Customers hammer couplings onto our servo motor's shaft, and the blows damage its bearings. Design the blank for a label that tells them not to; the symbol is printed separately.

The place is the flat, painted top of the motor body. The flat is 52 mm wide and starts 23 mm behind the mounting face; a connector takes up the top from 154 mm on. Someone holding a coupling at the shaft end should see it. The surface may reach 114 °C and gets hosed. Quantity: 8,000 a year.

An octagon reads as "stop" before anyone looks at the symbol, and it sets this label apart from a triangular hazard sign. At 26 mm across the flats it takes half the width of the top, large enough to notice from the shaft end. Its place is near the front of the flat, centred 40 mm behind the mounting face.

The blank is 0.2 mm PET film, die cut and glued on. It lies on a flat surface, so it needs no forming. Corners are rounded to 0.5 mm, which keeps the eight-sided outline clear. The adhesive has to be tested at 114 °C and under the hose.

The part in FreeCAD (millimetres):

```python
"""Shock label."""

import math
import FreeCAD as App
import Part
from FreeCAD import Vector

FOIL = 0.2
SHOCK_LABEL = 26


def polar(radius, angle):
    return radius * math.cos(math.radians(angle)), radius * math.sin(math.radians(angle))


def outline(*corners):
    """A closed outline through (x, y) or (x, y, corner radius)."""
    points = [Vector(c[0], c[1], 0) for c in corners]
    bends = []
    for i, corner in enumerate(corners):
        p = points[i]
        if len(corner) == 2:
            bends.append([p])
            continue
        radius = corner[2]
        back = (points[i - 1] - p).normalize()
        ahead = (points[(i + 1) % len(points)] - p).normalize()
        half = back.getAngle(ahead) / 2
        start = p + back * (radius / math.tan(half))
        middle = p + (back + ahead).normalize() * (radius / math.sin(half) - radius)
        end = p + ahead * (radius / math.tan(half))
        bends.append([start, middle, end])
    edges = []
    for i, bend in enumerate(bends):
        edges.append(Part.LineSegment(bends[i - 1][-1], bend[0]).toShape())
        if len(bend) == 3:
            edges.append(Part.Arc(*bend).toShape())
    return Part.Face(Part.Wire(edges))


def shock_outline():
    return [(*polar(SHOCK_LABEL / 2 / math.cos(math.radians(22.5)), 22.5 + 45 * k), 0.5) for k in range(8)]


label = outline(*shock_outline()).extrude(Vector(0, 0, FOIL))

result = label
Part.show(result)
```
